Sound reaches the robot's microphone through a 1.2 mm port in the housing and a 0.5 mm hole in the circuit board behind it. Between the housing's face and the board is a gap of 1.3 mm. Seal it, so that the microphone hears the room and not the loudspeaker inside the box.

Take the axis of the two holes as datum; they may be a few tenths of a millimetre out of line. A neighbouring plate leaves a round space of 6.6 mm diameter about that axis. Towards the display the housing's face ends 1.7 mm from the axis, and beyond that edge the gap is 2.2 mm or more; on the other sides the face reaches at least 3.3 mm. The board slides in along the housing's face, so the seal has to travel with the board. Indoor use, no load beyond its own squeeze, 300 a year.

A soft ring takes up the tolerance of a printed housing. It is cut from 2 mm foam and squeezed to 1.3 mm, about a third, so it still seals if the gap comes out slightly wide.

The outside is 6 mm, which leaves 0.3 mm all round in the space. The hole is 2 mm: 0.4 mm larger all round than the port, so a small misalignment does not cover it. That leaves 2 mm of foam between the sound path and the inside of the box, except towards the display. There the face ends 1.7 mm from the axis, so only 0.7 mm of the ring is squeezed, and 0.4 mm if the holes are 0.3 mm out of line: too little to rely on against the loudspeaker. The designers of housing and board are therefore asked to move both holes 1.5 mm away from that edge, and the housing's designer to widen the face by 1.5 mm on its far side. The edge then lies 3.2 mm from the axis, and the ring, 3 mm in radius, bears on its full width; with the holes 0.3 mm out of line, 1.9 mm of it is still squeezed there. Without this move the seal cannot be relied on.

The neighbouring plate lies towards the display, so the ring moves away from it and the plate can stay as it is. On its way in, the moved ring brushes the seat of a lid hook, which leaves 1.7 mm in front of the board. The housing's designer is asked for a 0.8 mm chamfer on the upper inner edge of that seat, so that it presses the foam back instead of catching it.

The foam is self-adhesive and sticks to the board, so it goes in and out with it. Laser cutting needs no tool, which suits 300 rings a year.

The part in CadQuery (millimetres):

```python
"""Microphone gasket."""

import cadquery as cq

GASKET_D = 6
GASKET_HOLE = 2
GASKET_T = 2

result = (
    cq.Workplane("XY")
    .circle(GASKET_D / 2)
    .circle(GASKET_HOLE / 2)
    .extrude(GASKET_T)
)
```
